- Joins a drone's rotor motor to the end of its arm.
- Datum: rotor axis at the height of the arm tube's axis; x outboard, z up.
- The tube, 40 mm outside, ends at x = −96. A separate cap holds it from below, with four M4 at x −155 and −112, y ±29.5, its upper face at z = −23.
- The motor's base sits at z = 8 on a 32 mm spigot, with four M4 from below at x ±19, y ±14.
- The speed controller lies on top at z = 24, x −158 to −94. Its leads go down within x −92 to −76, y ±11, and three come up to the motor at x = −44 through a 16 mm grommet.
- The controller's cover is held by M3 from below at x −163 and −81, y ±17.
- The lower cover is held by M3 at x ±31, y ±12. On the two rear arms the same screws also carry the spray head, which hangs below the cover.
- Each side wall has two M3 threads for accessories, at x −160 and −118, z = 10; M3 × 5 screws close them until they are used.
- Thrust 260 N, torque 10 N·m.
- 2,000 a year; rain and washing.

One part has to hold a tube, a motor and a controller, with leads passing between them. At 2,000 a year I die-cast it in A380, as a channel that is open below. The core then draws straight down, and the leads are laid in from the same side.

Walls are 3 mm and the motor's platform 4 mm. The outside has 1.2° of draft and the inside 1.6°. The roof steps down from the controller's deck to the platform.

Instead of a full half-round bed, two cross ribs and the end wall bear on the tube, so there is no thick metal to shrink. A small rib stops the tube's end. Ears carry the clamp screws outside the walls, and bosses inside take the lower cover's screws.

Where the low part begins, 60 mm from the rotor, thrust bends it with 16 N·m, about 12 MPa. Casting sets the walls, not strength. Only the motor's seat and spigot bore are machined, as they keep the rotor upright; the screw holes are drilled. Powder coating follows, with the seat, the bore and the threads masked: the spigot has only 0.06 mm of play in its bore, less than the coat would fill.

CAD program (CadQuery, mm):

```python
"""Motor mount."""

import math
import cadquery as cq

TUBE_D = 40
MOUNT_START, DECK_END, MOUNT_END, TUBE_END = -172, -60, 42, -96
MOUNT_HALF, MOUNT_RIM, DECK_Z, PLATFORM_Z = 26, -22, 24, 8
SADDLES = (-135, -103)
CLAMP_SCREWS = [(x, y) for x in (-155, -112) for y in (-29.5, 29.5)]
ESC_SCREWS = [(x, y) for x in (-163, -81) for y in (-17, 17)]
BASE_SCREWS = [(x, y) for x in (-19, 19) for y in (-14, 14)]
POD_SCREWS = [(x, y) for x in (-31, 31) for y in (-12, 12)]
SIDE_SCREWS, SIDE_SCREW_Z, MOUNT_DRAFT = (-160, -118), 10, 1.2
DECK_WINDOW = (-92, -76, -11, 11)
PHASE_HOLE_X = -44
LEAD_HOLE = 16
BASE_SPIGOT = 32


def sin(degrees):
    return math.sin(math.radians(degrees))


def cos(degrees):
    return math.cos(math.radians(degrees))


def tan(degrees):
    return math.tan(math.radians(degrees))


def pegs(d, places, z0, z1):
    """Upright cylinders of diameter d."""
    return cq.Workplane("XY", origin=(0, 0, z0)).pushPoints(places).circle(d / 2).extrude(z1 - z0)


def rounded(width, depth, radius):
    sketch = cq.Sketch().rect(width, depth)
    return sketch.vertices().fillet(radius).reset() if radius else sketch


def tub(x0, x1, y0, y1, radius, z0, z1, draft):
    """A rounded block that has these sizes at z0, and narrows by its draft toward z1."""
    lean = abs(z1 - z0) * tan(draft)
    start = rounded(x1 - x0, y1 - y0, radius)
    end = rounded(x1 - x0 - 2 * lean, y1 - y0 - 2 * lean, radius and max(radius - lean, 0.3))
    return (
        cq.Workplane("XY", origin=((x0 + x1) / 2, (y0 + y1) / 2, z0))
        .placeSketch(start, end.moved(cq.Location(cq.Vector(0, 0, z1 - z0))))
        .loft(ruled=True)
    )


CLAMP_EARS = [(x, y - math.copysign(2, y)) for x, y in CLAMP_SCREWS]


def side_screw_places():
    """On the mount's drafted walls; they close the threads for accessories."""
    y = MOUNT_HALF - (SIDE_SCREW_Z - MOUNT_RIM) * tan(MOUNT_DRAFT)
    return [
        cq.Plane(
            origin=(x, side * y, SIDE_SCREW_Z),
            xDir=(1, 0, 0),
            normal=(0, side * cos(MOUNT_DRAFT), sin(MOUNT_DRAFT)),
        )
        for x in SIDE_SCREWS
        for side in (-1, 1)
    ]


side_holes = True

half, rim = MOUNT_HALF, MOUNT_RIM
mount = tub(MOUNT_START, DECK_END, -half, half, 5, rim, DECK_Z, MOUNT_DRAFT)
mount = mount.union(tub(DECK_END - 20, MOUNT_END, -half, half, 10, rim, PLATFORM_Z, MOUNT_DRAFT))
ear = tub(-5, 5, -7, 7, 4.5, rim, rim + 8, 2)
for x, y in CLAMP_EARS:
    mount = mount.union(ear.translate((x, y, 0)))
mount = mount.cut(tub(MOUNT_START + 3, DECK_END - 3, 3 - half, half - 3, 3, rim, DECK_Z - 3, 1.6))
mount = mount.cut(tub(DECK_END - 20, MOUNT_END - 3, 3 - half, half - 3, 7, rim, PLATFORM_Z - 4, 1.6))
for x in SADDLES:
    mount = mount.union(tub(x - 2, x + 2, -23.6, 23.6, 0, DECK_Z - 2, 1, 2))
mount = mount.union(tub(TUBE_END, TUBE_END + 2.6, -8, 8, 0, DECK_Z - 2, 17, 3))
for x, y in POD_SCREWS:
    mount = mount.union(
        cq.Workplane(obj=cq.Solid.makeCone(6.4 / 2, 8 / 2, PLATFORM_Z - 3 - (rim + 1), cq.Vector(x, y, rim + 1)))
    )

tube = cq.Workplane("YZ", origin=(MOUNT_START - 1, 0, 0)).circle(TUBE_D / 2).extrude(TUBE_END - MOUNT_START + 1)
mouth = (
    cq.Workplane("YZ", origin=(MOUNT_START - 1, 0, 0))
    .polyline([
        (TUBE_D / 2 + 0.9, rim),
        (TUBE_D / 2 - 0.02, 0.9),
        (-TUBE_D / 2 + 0.02, 0.9),
        (-TUBE_D / 2 - 0.9, rim),
    ])
    .close()
    .extrude(6)
)
mount = mount.cut(tube).cut(mouth)
mount = mount.cut(pegs(BASE_SPIGOT, [(0, 0)], 0, PLATFORM_Z))
mount = mount.cut(tub(*DECK_WINDOW, 4, DECK_Z - 3, DECK_Z, 2))
mount = mount.cut(
    cq.Workplane(
        obj=cq.Solid.makeCone((LEAD_HOLE + 0.2) / 2, LEAD_HOLE / 2, 4, cq.Vector(PHASE_HOLE_X, 0, PLATFORM_Z - 4))
    )
)
mount = mount.cut(pegs(4.5, BASE_SCREWS, 0, PLATFORM_Z))
mount = mount.cut(pegs(3.4, ESC_SCREWS, DECK_Z - 4, DECK_Z))
mount = mount.cut(pegs(4, CLAMP_SCREWS, rim, rim + 9))
mount = mount.cut(pegs(3, POD_SCREWS, rim, rim + 12))
mount = mount.cut(pegs(2.5, POD_SCREWS, rim, rim + 14))
if side_holes:
    for wall in side_screw_places():
        mount = mount.cut(cq.Workplane(wall).workplane(offset=1).circle(3 / 2).extrude(-5.5))

result = mount
```
